We need 840 feet a year for the bed of a robot track. Each joins a steel box beam, 150 mm wide, to a floor plate that is already anchored.

Take the beam's outer face as zero, outward positive, and the foot's middle as zero along the beam.
- The beam's underside rests on the foot and is welded to it.
- A 15 mm thick upright gusset stands on the foot, from 0 to 85 mm out, centred at +55 mm along the beam. It is welded to beam and foot.
- An M20 stud rises from the floor plate at 45 mm out, −25 mm along. Its nut, 30 mm across flats, clamps the foot.
- The floor plate reaches from 115 mm under the beam to 185 mm out, and is 215 mm wide. Shims go between it and the foot for levelling.

Worst load: 15 kN straight down. Indoors, dusty.

The foot has to spread 15 kN onto shims, give the beam and gusset something to be welded to, and take one nut. A flat plate does all three, so it is laser-cut from 20 mm S235, which welds readily to the beam. There is nothing to bend or machine.

It measures 180 × 160 mm. Half its length, 90 mm, lies under the beam and 90 mm stands outside. That leaves 5 mm beyond the gusset's toe, and 17.5 mm beside the gusset for the weld.

The stud's hole is 22 mm, which gives 1 mm of room all round when the stud is screwed into the floor plate through the foot, once the bed is down. A bed has fourteen feet over 5.4 m, and floor plates set out by tape would miss by more than that. The bed itself must therefore serve as their template before they are anchored. The nut's corners stay almost 28 mm from the beam, so an ordinary spanner fits. Spread over the plate, 15 kN is only 15,000 / (180 × 160) = 0.52 MPa. Even a small shim pack can therefore carry it. The corners have a 4 mm radius.

The part in CadQuery (millimetres):

```python
"""Foot. The beam's outer face is at x = 350, and outward is +x; y = 0 is the foot's middle. z = 0 is the floor, 20 below the foot."""

import cadquery as cq

CLEAR = {3: 3.4, 4: 4.5, 5: 5.5, 6: 6.6, 8: 9, 10: 11, 12: 13.5, 16: 17.5, 20: 22}
BED_Z = 40
FLOOR_T = 20
STUD_AT = (395, -25)
PAD_X, PAD_W = (260, 440), 160

foot = (
    cq.Workplane("XY", origin=(sum(PAD_X) / 2, 0, FLOOR_T))
    .rect(PAD_X[1] - PAD_X[0], PAD_W)
    .extrude(BED_Z - FLOOR_T)
    .edges("|Z")
    .fillet(4)
)
foot = foot.cut(
    cq.Workplane("XY", origin=(*STUD_AT, FLOOR_T))
    .circle(CLEAR[20] / 2)
    .extrude(BED_Z - FLOOR_T)
)

result = foot
```
